A toothed belt in a leg drive has no other means of tensioning than a roller on its back. This part carries the roller and sets how far it presses.
- It stands on a fixed post, 8 mm in diameter, and is held by an M3 screw on the post's axis with a 9 mm washer on top. Datum: post axis and top face.
- Roller: two bearings 12 x 18 x 4 mm, stacked, centred on the belt 6 mm above the datum.
- The slack belt's back runs 5.8 mm from the post's axis. The roller must start clear of tension and press in by at least 6 mm, which takes up 0.9 mm of belt length.
- Load from the belt: about 53 N.
- Adjusted with the drive open, from above; 240 a year.

The roller's radius is 9 mm and the slack belt is 5.8 mm from the screw, so a roller set 3.2 mm off the screw just touches the belt. Half a turn about the screw then presses it in by 6.4 mm. No slot or slide is needed, and tightening the screw holds the setting.

It is turned from 303 stainless bar and then drilled off centre. The journal is 11.97 mm, a slip fit for bonding the bearings' inner rings, and 8 mm long for the pair. A 2 mm flange below lifts them to the belt's height. At 13.6 mm across it backs the inner ring and stays off the outer one.

The 3.2 mm screw hole leaves 1.2 mm of wall in the journal, enough for 53 N. Opposite it, a 2.5 mm hole takes a pin for turning the part.

The model, in CadQuery:

```python
"""Idler eccentric. A pin in the small hole turns it about its screw, and so tightens the belt.

Origin on the roller's axis, z up: the post's axis lies at x = 3.2, and its top face at z = 49."""

import cadquery as cq

SPLIT = 30  # where inner and outer case meet
BELT_Z = 55
LID_TOP = SPLIT + 4
IDLER_BEARING = (12, 18, 4)
IDLER_POST_H = 15
IDLER_THROW = 3.2  # half a turn presses the belt in by twice this, and takes up the whole 0.9 of its length's tolerance

foot, low, top, journal = LID_TOP + IDLER_POST_H, BELT_Z - IDLER_BEARING[2], BELT_Z + IDLER_BEARING[2], IDLER_BEARING[0] - 0.03

eccentric = (
    cq.Workplane("XY", origin=(0, 0, foot))
    .circle(13.6 / 2)
    .extrude(low - foot)
    .faces(">Z")
    .workplane()
    .circle(journal / 2)
    .extrude(top - low)
    .faces(">Z")
    .edges()
    .chamfer(0.3)
    .faces(">Z")
    .workplane(origin=(0, 0, top))
    .pushPoints([(IDLER_THROW, 0)])
    .hole(3.2)
    .pushPoints([(-IDLER_THROW, 0)])
    .hole(2.5)
)

result = eccentric
```
